This part holds the front bearings of a router spindle true to its 80 mm body, which must slide through an 80 mm clamp from either end. From the body's front face, the two 25 x 47 x 12 bearings and their 4 mm spacers reach from 19 mm ahead to 9 mm behind; an M50 x 1 ring, 8 mm long, holds the outer rings from the front, they need a rear abutment of 42 mm bore, and the body offers a 60 mm bore, four M4 threads on a 69 mm circle and free depth to the coils at 16 mm. The bearings bring 267 N sideways and 470 N rearwards, the collet may run out by 0.01 mm, a 31.4 mm rotor must pass through, and repairers must get the tight-fitting unit out without touching the winding; 5,000 a year work in dust and chips, earthed through the body.

Run-out decides the layout: bearing bore, shoulder, spigot and flange face are ground true to each other, with reliefs for the wheel. I turn the housing from stainless 420, which needs no coating that would block the earth path. An aluminium bore would open 47 x 11e-6 x 10 = 0.005 mm away from the bearing for every 10 K.

The bore is 47.005 mm. Its 4 mm shoulder carries the thrust at 470 / (π x 47 x 4) = 0.8 MPa, and the 42 mm opening lets the rotor through. The spigot is 13 mm long, 0.01 mm under the body's bore, and stops 3 mm short of the coils.

The flange is 79.9 mm across, so it passes the clamp, and 10 mm thick. Screw heads sink 4.5 mm into it, which leaves 5.5 mm beneath. The 59 mm boss keeps 4.5 mm of wall outside the M50 thread and clears the head recesses. Two tapped M4 holes take jacking screws that push the unit out.

CAD program (CadQuery, mm):

```python
"""Front housing. z points to the rear from the flange's front face; the body's front face lies at z = 10."""

from math import cos, radians, sin
import cadquery as cq

BODY_D = 80
FLANGE_L = 10
END_D = BODY_D - 0.1  # the flange stays clear of the clamp
BOSS_D, BOSS_L = 59, 16
EDGE, SEAM = 0.5, 0.3  # chamfers and small set-backs
SLIP = 0.01
H5 = 0.005
FRONT_BEARING = (25, 47, 12, 6.4, 15)
FRONT_OD, FRONT_W = FRONT_BEARING[1:3]
FRONT_AT = -9
SPACER_L = 4
SHOULDER_AT = FRONT_AT + 2 * FRONT_W + SPACER_L
OUTER_ABUT = 42
WHEEL_RELIEF = 1.3
RETAINER_D = 50
SPIGOT_D, SPIGOT_L = 60, 13
FRONT_CIRCLE, FRONT_SINK = 69, 4.5  # four M4 screws and two M4 jacking holes
SCREW_ANGLES, JACK_ANGLES = (45, 135, 225, 315), (0, 180)
M4_CLEAR = 4.5
M4_HEAD = 7.5


def ring_of(circle, angles):
    return [(circle / 2 * cos(radians(a)), circle / 2 * sin(radians(a))) for a in angles]


def plain(d, z0, z1):
    """A cylinder's outline."""
    return [(d, z0), (d, z1)]


def groove(d0, d1, z, width):
    """The ring between two diameters."""
    return cq.Workplane("XY", origin=(0, 0, z)).circle(d1 / 2).circle(d0 / 2).extrude(width)


SPIGOT_AT = FLANGE_L + SPIGOT_L
HOUSING_FRONT = [(BOSS_D - 2 * EDGE, -BOSS_L), (BOSS_D, EDGE - BOSS_L), (BOSS_D, 0), (END_D - 2, 0), (END_D, 1)]
HOUSING_REAR = [(END_D, FLANGE_L - SEAM), (END_D - 2 * SEAM, FLANGE_L), (SPIGOT_D - SLIP, FLANGE_L), (SPIGOT_D - SLIP, SPIGOT_AT - 1), (SPIGOT_D - 1, SPIGOT_AT)]
HOUSING_THREAD = plain(RETAINER_D, -BOSS_L, FRONT_AT + EDGE)  # M50x1
HOUSING_SEAT = [(FRONT_OD + 0.6, FRONT_AT + EDGE), *plain(FRONT_OD + H5, FRONT_AT + EDGE + 1, SHOULDER_AT), *plain(OUTER_ABUT, SHOULDER_AT, SPIGOT_AT)]  # lead-in, H5 seat
HOUSING_RELIEFS = [(RETAINER_D + 0.4, FRONT_AT + EDGE - 2, 2), (FRONT_OD + 0.6, SHOULDER_AT - 2, 2)]
SPIGOT_RELIEF = SPIGOT_D - 0.6

outline = HOUSING_FRONT + HOUSING_REAR + (HOUSING_THREAD + HOUSING_SEAT)[::-1]
housing = (
    cq.Workplane("XZ")
    .polyline([(d / 2, z) for d, z in outline])
    .close()
    .revolve(360, (0, 0, 0), (0, 1, 0))
)
for relief in HOUSING_RELIEFS:
    housing = housing.cut(groove(OUTER_ABUT, *relief))
housing = housing.cut(groove(SPIGOT_RELIEF, BODY_D, FLANGE_L, WHEEL_RELIEF))

screws = ring_of(FRONT_CIRCLE, SCREW_ANGLES)
jacks = ring_of(FRONT_CIRCLE, JACK_ANGLES)
housing = (
    housing.copyWorkplane(cq.Workplane("XY"))
    .pushPoints(screws).circle(M4_CLEAR / 2).cutBlind(FLANGE_L)
    .pushPoints(screws).circle(M4_HEAD / 2).cutBlind(FRONT_SINK)
    .pushPoints(jacks).circle(4 / 2).cutBlind(FLANGE_L)
)

result = housing
```
